A small crankshaft turns in two printed walls of a drive box and needs a bearing in each. Datum: the wall's inner face, on the shaft's axis.

- Shaft: steel dowel pin, 3 mm, turning at 100 rpm. In one wall it ends 3.8 mm beyond datum.
- Walls 4 mm thick at the shaft, each with a 7 mm reamed hole; in one of them a recess of 9.4 mm surrounds the outer mouth.
- The shaft is brought up from below through a 3.4 mm slit that opens into the hole. The bearing is fitted afterwards, from outside, over the shaft's end, and must then stay put.
- The crank's web turns 0.2 mm inside datum.
- Worst load: 13 N across the shaft when a limb is jammed.
- No oil, as the box is printed plastic. Indoors; two a year.

Slow, light running without oil calls for a plain bearing, and acetal runs dry on steel. On the shorter shaft end about 3.2 mm of the bore carries, so 13 N gives 13 / (3 x 3.2) = 1.4 MPa, which is little for acetal. A ball bearing would cost more and gain nothing here.

The bush is turned from bar. Its seat is 4 mm long and fills the wall without reaching the web. At 7.04 mm it is a press fit in the 7 mm hole, and it is knurled to grip the printed wall. A flange of 9 x 1 mm stops it at the right depth and fits the recess.

The bore is 3.1 mm, for 0.1 mm of running play. Seat and bore are cut in one chucking, so they run true to each other. The inner mouth is countersunk, because the bush has to find the shaft's end as it is pushed in.

The part in build123d (millimetres):

```python
"""Bush. It is pushed over its journal from outside, up to its flange; the seat is knurled. z = 0 is the flange's shoulder, 4 mm outside datum, and z runs inward."""

from build123d import *

SEAT_L = 4  # of a bush
RUNNING_BORE = 3.1  # on the 3 mm shaft
BUSH_D, BUSH_FLANGE, BUSH_FLANGE_T = 7, 9, 1
PRESS = 0.04  # turned acetal in a reamed hole
LEAD_IN = 0.3
UP = (Align.CENTER, Align.CENTER, Align.MIN)
DOWN = (Align.CENTER, Align.CENTER, Align.MAX)

with BuildPart() as bush:
    Cylinder((BUSH_D + PRESS) / 2, SEAT_L, align=UP)
    Cylinder(BUSH_FLANGE / 2, BUSH_FLANGE_T, align=DOWN)
    chamfer(bush.faces().sort_by(Axis.Z)[-1].edges(), LEAD_IN)
    with Locations((0, 0, SEAT_L)):
        CounterSinkHole(RUNNING_BORE / 2, RUNNING_BORE / 2 + LEAD_IN, counter_sink_angle=90)

result = bush.part
```
